Top and rear shell of a round robot vacuum, 30,000 a year. Origin on the floor under its centre, y rearward, mm.

- Stands on eight posts, tops z 62, with 2.9 screws from below: (±82, -74), (±26, -126), (-128, 48), (132, 34), (88, 30), (-62, 58).
- Carries a cover plate, radius 143.5, underside z 77.
- Scanner: head 57 across at (0, -25), hung from ears at z 68, (±27, -52) and (±27, 2). Its guard has three 2.2 screws on radius 34.2, at 0 and ±115° from the front.
- Keys: 16 round at y -126, 13 × 34 at y -98, flanged 1, stroke 0.8.
- The bumper forms the front half, ends at y 8, moves 4 back and slides below z 74.6.
- Open for a container (±128.5, top z 72.4, latch barb to z 75.2) and side panels 67 wide at ±110°, top z 70.8, each with a tongue behind the skirt, radius 157.3 to 159.1, up to z 74.8.
- Rear contacts at x ±18 and receivers at x ±30, z 77.2, wired round the rim.

One ABS moulding can be both deck and rear skirt if everything opens vertically. The deck is 2.2 mm thick with its top at z 77, so the cover plate lies flat on it and hides the key pockets.

The rim rises to z 82 round the rear half only and starts at y 16, which leaves the bumper 8 mm for its 4 mm of travel. In section it is an upside-down channel about 9 mm wide. That stiffens the skirt above its large openings and gives the leads to contacts and receivers a way round. A thin wall closes each end.

Between the container and each side panel the skirt is only a strip about 12 mm wide and 2.2 thick, which hangs 53 mm down. Plain and with its foot free, it would bend by about 11 mm under 5 N at the foot. So an upright rib stands inside it, 2.2 mm deep, whose foot runs 2.6 mm below the skirt, behind the chassis's lip, which holds it from moving outward. Against a push inward, the chassis's designer is asked to lengthen the wall behind each side panel's lower tongue, radius 155.5 to 157.3 and up to z 18, by about 11 mm to the rear, to 123.5° from the front. A rib 4 mm deep would leave no room for that wall beside the container. Until that wall is there, 5 N at the foot still bend the strip inward by about 4 mm when the container is out. With the wall, the foot moves by 0.3 mm at most, and 5 N halfway up bend the strip by about 0.2 mm, half of it from the foot's play. For its draft the rib thickens from 1.2 mm at the skirt's foot to 2.1 at the top of the strip, where a faint sink mark may show outside.

Eight bosses reach down from the deck to z 62 and take the screws from below, so none shows from above. Four shorter ones carry the scanner. The keys sit in stepped pockets whose ledges stop them after their stroke. The wall between the two pockets would be only 0.4 mm thick at its middle, too thin to fill reliably, so a gap 5 mm wide goes through it there, down to the ledges. Beside the gap the wall is at least 1.1 mm thick.

Above the container the skirt ends at z 72.8, so the latch's barb catches 2.4 mm behind it. Only the seats of contacts and receivers lie across the draw; one slide from the rear forms them.

The model, in CadQuery:

```python
"""Upper housing."""

import math
import cadquery as cq

WALL = 2.2
DRAFT = 0.6
PILOT = 2.3
BOSS = 6.0
SMALL_PILOT, SMALL_CLEAR, SMALL_BOSS = 1.75, 2.5, 5.0  # for 2.2 thread-forming screws
GLUE_GAP = 0.1
BODY_R = 161.5
RIM_R = 148.3
PLATE_R = 143.5
SEAM = 18
DECK_LOW = 74.8
DECK = 77
RIM_TOP = 82
BODY_FRONT = 16
PANEL_ANGLE, PANEL_W, PANEL_TOP = 110, 67, 71  # angles count from the front
HOUSING_POSTS = [(82, -74), (-82, -74), (26, -126), (-26, -126), (-128, 48), (132, 34), (88, 30), (-62, 58)]
POST_TOP = 62
CONTACT_X, CONTACT_Y, CONTACT_Z = 18, 159.6, 77.2  # charging contacts
RECEIVER_X, RECEIVER_Y = 30, 155.4  # two receivers beside them steer the robot backward along the station's beam
TURRET_Y = -25
TURRET_POST_R, TURRET_POST_ANGLES = 34.2, (0, 115, -115)
LIDAR_EARS, LIDAR_EAR_Z = [(x, TURRET_Y + y) for x in (-27, 27) for y in (-27, 27)], 68
POWER_KEY_Y, POWER_KEY_D, KEY_PAD_Y, KEY_PAD_L, KEY_PAD_W = -126, 16, -98, 34, 13
KEY_FLANGE = DECK - 1.3
KEY_STROKE = 0.8
BIN_HALF = 128.5
BIN_TOP = 72.4
BARB_Y = (153.6, 158)
SKIRT_RIB_ANGLE = 123  # between the openings for side panel and container


def tan(degrees):
    return math.tan(math.radians(degrees))


def round_from_front(r, angle, centre=(0, 0)):
    return centre[0] + r * math.sin(math.radians(angle)), centre[1] - r * math.cos(math.radians(angle))


def both(*points):
    """Each point and its mirror image on the other side."""
    return [(s * p[0], *p[1:]) for p in points for s in (1, -1)]


def discs(d, places, start, end):
    return cq.Workplane("XY", origin=(0, 0, start)).pushPoints(places).circle(d / 2).extrude(end - start)


def drafted(x0, x1, y0, y1, start, end, draft=DRAFT):
    """A block from start to end along Z that narrows by the draft angle."""
    inset = abs(end - start) * tan(draft)

    def prism(plane, low, high):
        corners = [(low, start), (high, start), (high - inset, end), (low + inset, end)]
        return cq.Workplane(plane).polyline(corners).close().extrude(200, both=True)

    return prism("XZ", x0, x1).intersect(prism("YZ", y0, y1))


def turned(*corners, sweep=360, start=0):
    """A profile of (radius, z) revolved about Z; a third number rounds that corner."""
    points = [c[:2] for c in corners]
    profile = cq.Sketch().polygon(points + points[:1])
    for u, v, r in (c for c in corners if len(c) > 2):
        profile = profile.vertices(cq.selectors.NearestToPointSelector((u, v, 0))).fillet(r).reset()
    solid = cq.Workplane("XZ").placeSketch(profile).revolve(sweep, (0, 0, 0), (0, 1, 0))
    return solid.rotate((0, 0, 0), (0, 0, 1), start)


def bosses(places, start, end, size=BOSS, pilot=PILOT):
    """Screw bosses, their pilot holes cored down to the wall."""
    foot, tip = (size / 2 + abs(end - start) * tan(DRAFT), start), (size / 2, end)
    boss = (
        cq.Workplane("XZ")
        .moveTo(*foot)
        .bezier([foot, tip])
        .lineTo(pilot / 2, end)
        .lineTo(pilot / 2, start)
        .close()
        .revolve(360, (0, 0, 0), (0, 1, 0))
        .val()
    )
    return cq.Workplane("XY").pushPoints(places).eachpoint(lambda place: boss.moved(place))


TURRET_POSTS = [round_from_front(TURRET_POST_R, a, (0, TURRET_Y)) for a in TURRET_POST_ANGLES]
RIM_EDGE = [(RIM_R + 0.8, RIM_TOP), (RIM_R + 0.2, RIM_TOP - 0.6)]  # the rim's broken inner edge


def on_side(solid, side, angle):
    """Turn a solid so that its +x points outward at that angle."""
    return solid.rotate((0, 0, 0), (0, 0, 1), side * angle - 90)


def key_outlines(more, start, end):
    power_key = discs(POWER_KEY_D + 2 * more, [(0, POWER_KEY_Y)], start, end)
    key_pad = (
        cq.Workplane("XY", origin=(0, KEY_PAD_Y, start))
        .slot2D(KEY_PAD_L + 2 * more, KEY_PAD_W + 2 * more, 90)
        .extrude(end - start)
    )
    return power_key.union(key_pad)


def seats(d, places, start, end):
    """Round seats that run forward from start to end along Y."""
    return cq.Workplane("XZ", origin=(0, start, 0)).pushPoints(places).circle(d / 2).extrude(start - end)


# raised rim and skirt behind the bumper
top = BODY_R - 0.2
housing = turned(
    (140, DECK_LOW), (RIM_R + 2, DECK_LOW), (RIM_R + 2.2, RIM_TOP - 2), (top - WALL - 0.6, RIM_TOP - 2),
    (top - WALL, RIM_TOP - 2.6), (BODY_R - 1.7, SEAM), (BODY_R + 0.5, SEAM),
    (top, RIM_TOP, 2.5), *RIM_EDGE, (RIM_R, DECK), (140, DECK), sweep=180,
)
inside = turned(
    (146, SEAM), (BODY_R - 0.6, SEAM), (top - 1, RIM_TOP - 1.2), (RIM_R + 1, RIM_TOP - 1.2),
    (RIM_R + 1, DECK - 1), (145.3, DECK - 1), sweep=180,
)
housing = (
    housing
    .union(inside.intersect(drafted(-170, 170, BODY_FRONT - 5, BODY_FRONT + 1.6, SEAM, RIM_TOP, -DRAFT)))
    .cut(drafted(-175, 175, -5, BODY_FRONT, SEAM, RIM_TOP + 1, -DRAFT))
    .union(discs(2 * PLATE_R - 0.4, [(0, 0)], DECK_LOW, DECK))
)

# openings for the container and the side panels
housing = housing.cut(drafted(-BIN_HALF - 1, BIN_HALF + 1, 60, 175, SEAM, BIN_TOP + 0.4))
panel_opening = drafted(150, 170, -PANEL_W / 2 - 0.7, PANEL_W / 2 + 0.7, SEAM, PANEL_TOP)
lip_top, lip_end = RIM_TOP - 1.5, PANEL_TOP + 0.5
lip_inset = (lip_top - lip_end) * tan(1)
panel_lip = turned(
    (155.5 + lip_inset, lip_end), (157.1 - lip_inset, lip_end), (157.1, lip_top), (155.5, lip_top),
    sweep=40, start=-20,
).intersect(drafted(140, 170, -26, 26, lip_top, lip_end, 1))
for s in (1, -1):
    housing = housing.cut(on_side(panel_opening, s, PANEL_ANGLE))
for s in (1, -1):
    housing = housing.union(on_side(panel_lip, s, PANEL_ANGLE))
housing = housing.union(drafted(-7, 7, BARB_Y[1] + 0.1, 160, RIM_TOP - 1.5, BIN_TOP + 0.4))  # catch for the container's latch

# ribs that stiffen the skirt between the openings, and their feet, which the chassis holds
rib = drafted(157.5, 160.3, -0.6, 0.6, SEAM, RIM_TOP - 1.5, -0.5)
rib_foot = drafted(157.5, 159.6, -0.6, 0.6, SEAM, SEAM - 2.6, 3)
for s in (1, -1):
    housing = housing.union(on_side(rib, s, SKIRT_RIB_ANGLE)).union(on_side(rib_foot, s, SKIRT_RIB_ANGLE))
housing = housing.union(bosses(HOUSING_POSTS, DECK_LOW, POST_TOP))

# scanner, turret and keys
housing = (
    housing
    .cut(discs(61, [(0, TURRET_Y)], DECK, DECK_LOW))
    .union(bosses(LIDAR_EARS, DECK_LOW, LIDAR_EAR_Z, SMALL_BOSS, SMALL_PILOT))
    .cut(discs(SMALL_CLEAR, TURRET_POSTS, DECK, DECK_LOW))
    .union(key_outlines(2.7, DECK_LOW, DECK_LOW - 1))
    .cut(key_outlines(1.3, DECK, KEY_FLANGE - KEY_STROKE))
    # the wall between the pockets would be too thin here
    .cut(drafted(-2.5, 2.5, POWER_KEY_Y + 8, KEY_PAD_Y - 17, DECK, KEY_FLANGE - KEY_STROKE, 0))
    .cut(key_outlines(-0.5, DECK, DECK_LOW - 1))
)

contacts = both((CONTACT_X, CONTACT_Z))
housing = (
    housing
    .cut(seats(7, contacts, 165, CONTACT_Y))
    .cut(seats(3 + GLUE_GAP, contacts, CONTACT_Y, 156))
    .cut(seats(4 + GLUE_GAP, both((RECEIVER_X, CONTACT_Z)), 165, RECEIVER_Y))
)

result = housing
```
